- The upright pivot of the front caster under a robot vacuum.
- Heights are from the floor, on the swivel axis.
- It is fixed in the acetal fork, whose bore is 3.92 mm from 20 to 25 mm.
- It turns freely in a plain socket of the ABS chassis, 4.2 mm in bore, from 25 to 42 mm. The fork's top face carries the upright load at 25 mm.
- The caster's roller touches the floor 8 mm behind the axis, and its top is 18 mm high.
- Worst load: someone leans on the robot's nose, 110 N on the roller.
- The fork mustn't drop out when the robot is lifted.
- Damp floors, dust and hair. 100,000 a year.

With the roller 8 mm behind the axis, 110 N bends the stem by 880 N·mm. At 4 mm across it has 6.3 mm³, so the stress is 140 MPa, which headed low-carbon steel carries easily. A plastic pin moulded on the fork would not.

The stem is pressed into the fork from below, up to a head 7 mm across and 1.2 mm thick. The head's underside is 18.8 mm high, above the roller. The shank runs through the whole 17 mm socket, and the long guide keeps the caster from wobbling.

Above the socket a groove 3.2 mm across and 0.65 mm wide takes a standard 0.6 mm clip, which holds the caster in when the robot is picked up. A 0.4 mm chamfer leads the stem in.

Heading makes this shape from wire in one blow with no waste, and the groove is rolled. Zinc plating keeps off rust from mopping.

The model, in FreeCAD:

```python
"""Caster stem."""

import math

import FreeCAD as App
import Part
from FreeCAD import Vector

SOCKET_TOP = 42
STEM_D = 4
STEM_HEAD = (7, 1.2)
STEM_Z = (18.8, SOCKET_TOP + 2.5)

CLIP_GROOVE = (3.2, SOCKET_TOP + 0.15, SOCKET_TOP + 0.8)  # DIN 6799 3.2

(low, high), (head, height), (groove, start, end), r = STEM_Z, STEM_HEAD, CLIP_GROOVE, STEM_D / 2
rounding = 0.3

profile = Part.makePolygon([
    Vector(head / 2, 0, low + rounding),
    Vector(head / 2, 0, low + height),
    Vector(r, 0, low + height),
    Vector(r, 0, start),
    Vector(groove / 2, 0, start),
    Vector(groove / 2, 0, end),
    Vector(r, 0, end),
    Vector(r, 0, high - 0.4),
    Vector(r - 0.4, 0, high),
    Vector(0, 0, high),
    Vector(0, 0, low),
    Vector(head / 2 - rounding, 0, low),
])
diagonal = rounding * math.sqrt(0.5)
corner = Part.Arc(
    Vector(head / 2 - rounding, 0, low),
    Vector(head / 2 - rounding + diagonal, 0, low + rounding - diagonal),
    Vector(head / 2, 0, low + rounding),
).toShape()

face = Part.Face(Part.Wire(profile.Edges + [corner]))
result = face.revolve(Vector(0, 0, 0), Vector(0, 0, 1), 360)
Part.show(result)
```
